If a robot's control fails, this post stops the base from turning too far. It stands on the pedestal; a cast aluminium nose on the turning shoulder runs into it from either side.

- Pedestal seat: recess 31 mm across and 7 mm deep, with an M16 thread right through the 17 mm of metal below its floor.
- The nose strikes 134 mm from the turning axis, between 17 and 28 mm above the pedestal's surface.
- Ordinary contact: 304 N m about the turning axis, with no lasting bend.
- Worst crash: 260 J. The post may be ruined, but the nose must not see more than 25 kN.
- A bought urethane cap, made to suit, will cover the post.
- A fitter replaces it with a spanner.
- Dust and coolant; 300 a year.

The post is a fuse: it must take 260 J by bending, at a force the nose can stand. A plain round pin does this alike from both sides.

In tempered 42CrMo4, yielding at about 750 MPa, a 15 mm pin turns plastic at 15³ / 6 × 750 = 422 N m. Struck 17 mm above its root, it starts to give way at 422 / 0.017 = 24.8 kN. But it hardens as it bends, toward a tensile strength of 1000 MPa or more: 15³ / 6 × 1000 = 563 N m, or 33 kN, a third over the nose's limit. So tempered bar won't do. The post is made from annealed 42CrMo4, with a tensile strength of about 655 MPa, and 750 at most. That pin bends at about 15³ / 6 × 655 = 368 N m, or 21.7 kN, and absorbs 260 J in 260 / 368 = 0.71 rad, or 40°. Ordinary contact is 304 / 0.134 = 2.3 kN. Even 28 mm up, that is 64 N m; the annealed pin, yielding at about 415 MPa, springs back from up to π × 15³ / 32 × 415 = 138 N m. A crash test has to confirm the margin, which is thin.

The pin rises 36 mm, 8 mm past the nose's striking face. A 30.8 mm collar fills the recess and takes the side force on its wall, so the M16 thread mainly pulls.

With a sharp corner at its root, the pin could crack there before it had taken the 260 J. So the collar's top has a round-bottomed groove about the pin, 4 mm wide and 2 mm deep, whose 2 mm radius runs smoothly into the pin. A fillet above the collar would shorten the lever and raise the force on the nose. The bend spreads over the 17 × (1 - 138 / 368) = 10.6 mm of pin that yield, and stretches their skin by 7.5 × 0.71 / 10.6 = 50% on average; annealed 42CrMo4 takes about 130% where it necks. The stretch is greatest at the root, so the crash test also has to show that the pin doesn't crack there.

It is turned in one piece and blackened. Two flats at the tip, 13 mm apart, take the spanner.

The part in build123d (millimetres):

```python
"""Stop post, of annealed 42CrMo4; z = 0 is the floor of the recess, 7 mm below the pedestal's surface."""

import math
from collections import namedtuple
from build123d import *
from build123d.topology.shape_core import SkipClean

CENTRE = (0, 0)
LEAD_IN = 0.5
PITCH = {3: 0.5, 4: 0.7, 5: 0.8, 6: 1, 8: 1.25, 10: 1.5, 12: 1, 16: 2}
DRILL_POINT = 140
WAYS = {"+X": Vector(1, 0, 0), "-X": Vector(-1, 0, 0), "+Y": Vector(0, 1, 0), "-Y": Vector(0, -1, 0), "+Z": Vector(0, 0, 1), "-Z": Vector(0, 0, -1)}


def sign(side):
    return 1 if side[0] == "+" else -1


def spot(side, level, at):
    """The point at that level along the side's axis; at gives the other two coordinates in the order x, y, z."""
    u, v = at
    return Vector(*{"X": (level, u, v), "Y": (u, level, v), "Z": (u, v, level)}[side[1]])


def seat(side, level, at=CENTRE):
    """A plane there that looks toward the side."""
    return Plane(spot(side, level, at), x_dir=(0, 1, 0) if side[1] == "X" else (1, 0, 0), z_dir=WAYS[side])


def polar(radius, angle, about=CENTRE):
    return (about[0] + radius * math.cos(math.radians(angle)), about[1] + radius * math.sin(math.radians(angle)))


def rod(side, start, end, d, at=CENTRE, d_end=None):
    """A cylinder or cone along the side's axis, d across at start."""
    plane, length = seat(("+" if end > start else "-") + side[1], start, at), abs(end - start)
    return Solid.make_cylinder(d / 2, length, plane) if d_end in (None, d) else Solid.make_cone(d / 2, d_end / 2, length, plane)


def polygon(side, level, points, radius=0):
    wire = Wire.make_polygon([spot(side, level, p) for p in points])
    return Face(wire).fillet_2d(radius, wire.vertices()).outer_wire() if radius else wire


def frame(side, level, box, radius=0, grow=0):
    """The rounded rectangle u0, u1, v0, v1."""
    u0, u1, v0, v1 = box
    return polygon(side, level, [(u0 - grow, v0 - grow), (u1 + grow, v0 - grow), (u1 + grow, v1 + grow), (u0 - grow, v1 + grow)], radius and radius + grow)


def prism(wire, side, length):
    return Solid.extrude(Face(wire), WAYS["+" + side[1]] * length)


def slab(side, start, end, box, radius=0, taper=0):
    """A rounded block from start to end, smaller by taper a side at the end."""
    if taper and radius:
        return Solid.make_loft([frame(side, start, box, radius), frame(side, end, box, radius, -taper)], ruled=True)
    if taper:
        u0, u1, v0, v1 = box
        low, high = ([spot(side, level, p) for p in ((u0 + t, v0 + t), (u1 - t, v0 + t), (u1 - t, v1 - t), (u0 + t, v1 - t))] for level, t in ((start, 0), (end, taper)))
        return Solid(Shell([Face(Wire.make_polygon(points)) for points in (low, high, *((low[k - 1], low[k], high[k], high[k - 1]) for k in range(4)))]))
    return prism(frame(side, start, box, radius), side, end - start)


def spun(profile, side="+Z", at=CENTRE, radius=0):
    """The profile (radius, level) turned about the side's axis; radius rounds its corners."""
    wire = Wire.make_polygon([spot(side, level, (at[0] + r, at[1])) for r, level in profile])
    face = Face(wire)
    if radius:
        face = face.fillet_2d(radius, [v for v in face.vertices() if any(r > 0 and (Vector(v) - spot(side, level, (at[0] + r, at[1]))).length < 1e-6 for r, level in profile)])
    return Solid.revolve(face, 360, Axis(spot(side, 0, at), WAYS["+" + side[1]]))


def whole(shape):
    """The one solid that a boolean leaves, without its crumbs."""
    solids = [s for part in (shape if isinstance(shape, list) else [shape]) for s in part.solids()]
    return max(solids, key=lambda s: s.volume) if len(solids) > 1 else solids[0]


def joined(first, *others):
    with SkipClean():
        return whole(first.fuse(*others))


Cut = namedtuple("Cut", "kind side top floor where size note", defaults=(None,))


def facing(side, top, floor, box, radius=0):
    return Cut("pocket", side, top, floor, box, radius)


def groove_ends(cut):
    radius, start, end, about = cut.where
    return [polar(radius, angle, about) for angle in (start, end)]


def groove_outline(cut):
    (radius, start, end, about), half = cut.where, cut.size / 2
    wall = lambda r, a, b: [polar(r, angle, about) for angle in (a, (a + b) / 2, b)]
    tip = lambda a, turn: [polar(half, a + turn + k, polar(radius, a, about)) for k in (0, 90, 180)]
    return Wire([Edge.make_three_point_arc(*(spot(cut.side, cut.floor, p) for p in arc))
        for arc in (wall(radius + half, start, end), tip(end, 0), wall(radius - half, end, start), tip(start, 180))])


def drill_size(cut):
    """Diameter of the drill that opens a hole, and how far it goes past the hole's floor."""
    return {"tap": lambda: (cut.size - PITCH[cut.size], 2.5 * PITCH[cut.size]), "ream": lambda: (cut.size - 0.2, 1)}.get(cut.kind, lambda: (cut.size, 0))()


def drill_point(d):
    return d / 2 / math.tan(math.radians(DRILL_POINT / 2))


def removed(cut):
    """The solids that a cut takes away."""
    kind, side, top, floor, where, size, mouth = cut
    up = sign(side)
    if kind == "pocket":
        return [slab(side, top, floor, where, size)]
    if kind == "recess":
        return [Solid.extrude(where, WAYS["+" + side[1]] * (top - floor))]
    if kind == "groove":
        return [joined(prism(groove_outline(cut), side, top - floor), *(rod(side, top, floor, cut.note, p) for p in groove_ends(cut)))]
    if kind == "notch":
        a, b = (spot(side, floor, p) for p in where)
        along, across = (b - a).normalized() * size / 2, (b - a).normalized().cross(WAYS[side]) * size / 2
        ends = [Edge.make_three_point_arc(p + across, p + along * s, p - across) for p, s in ((a, -1), (b, 1))]
        return [prism(Wire([*ends, *(Edge.make_line(a + across * s, b + across * s) for s in (1, -1))]), side, top - floor)]
    if kind in ("bore", "back bore", "line bore", "lead-in"):
        r = size / 2
        wall = [(r, top)] if mouth is None else [(r, mouth - up * LEAD_IN), (r + LEAD_IN + 0.2, mouth + up * 0.2), (r + LEAD_IN + 0.2, top)]
        return [spun([(0, floor), (r, floor), *wall, (0, top)], side, where)]
    if kind in ("rim", "ring groove"):
        return [spun([(mouth / 2, floor), (size / 2, floor), (size / 2, top), (mouth / 2, top)], side, where)]
    if kind == "counterbore":
        return [rod(side, top, floor, size, p) for p in where]
    d, past = drill_size(cut)
    end = floor - up * past
    step = [(d / 2, floor), (size / 2, floor)] if past else []
    return [spun([(0, end - up * drill_point(d)), (d / 2, end), *step, (size / 2, top + up * 0.3), (0, top + up * 0.3)], side, p) for p in where]


def machine(cuts):
    """Takes the cuts off the part that is being built."""
    with SkipClean():
        for cut in cuts:
            add(removed(cut), mode=Mode.SUBTRACT, clean=False)


POST_SEAT = (31, 7)
POST_THREAD = (16, 18)
POST_RELIEF, POST_COLLAR, POST_PIN = (13, 3), (POST_SEAT[0] - 0.2, POST_SEAT[1]), (15, 36)  # diameter and length
POST_TOP = POST_COLLAR[1] + POST_PIN[1]
POST_GROOVE = [(POST_PIN[0] / 2 + 4, POST_COLLAR[1]), (POST_PIN[0] / 2 + 2, POST_COLLAR[1] - 2), (POST_PIN[0] / 2, POST_COLLAR[1])]  # an arc in the collar's top, ending at the pin's root
POST_PROFILE = [(0, -POST_THREAD[1]), (POST_THREAD[0] / 2 - 1.3, -POST_THREAD[1]), (POST_THREAD[0] / 2, 1.3 - POST_THREAD[1]), (POST_THREAD[0] / 2, -POST_RELIEF[1]),
    (POST_RELIEF[0] / 2, -POST_RELIEF[1]), (POST_RELIEF[0] / 2, 0), (POST_COLLAR[0] / 2, 0), (POST_COLLAR[0] / 2, POST_COLLAR[1] - 1), (POST_COLLAR[0] / 2 - 1, POST_COLLAR[1]),
    (POST_PIN[0] / 2, POST_COLLAR[1]), (POST_PIN[0] / 2, POST_TOP - LEAD_IN), (POST_PIN[0] / 2 - LEAD_IN, POST_TOP), (0, POST_TOP)]
POST_FLATS = [facing("+Z", POST_TOP + 1, POST_TOP - 7, (-15, 15, *sorted((s * 6.5, s * 25)))) for s in (1, -1)]
profile = POST_PROFILE
cuts = POST_FLATS

with BuildPart() as part:
    with BuildSketch(Plane.XZ):
        with BuildLine():
            root = profile.index(POST_GROOVE[-1])
            Polyline(*profile[root:], *profile[:root], POST_GROOVE[0])
            ThreePointArc(*POST_GROOVE)
        make_face()
    revolve(axis=Axis.Z)
    machine(cuts)

result = part.part
```
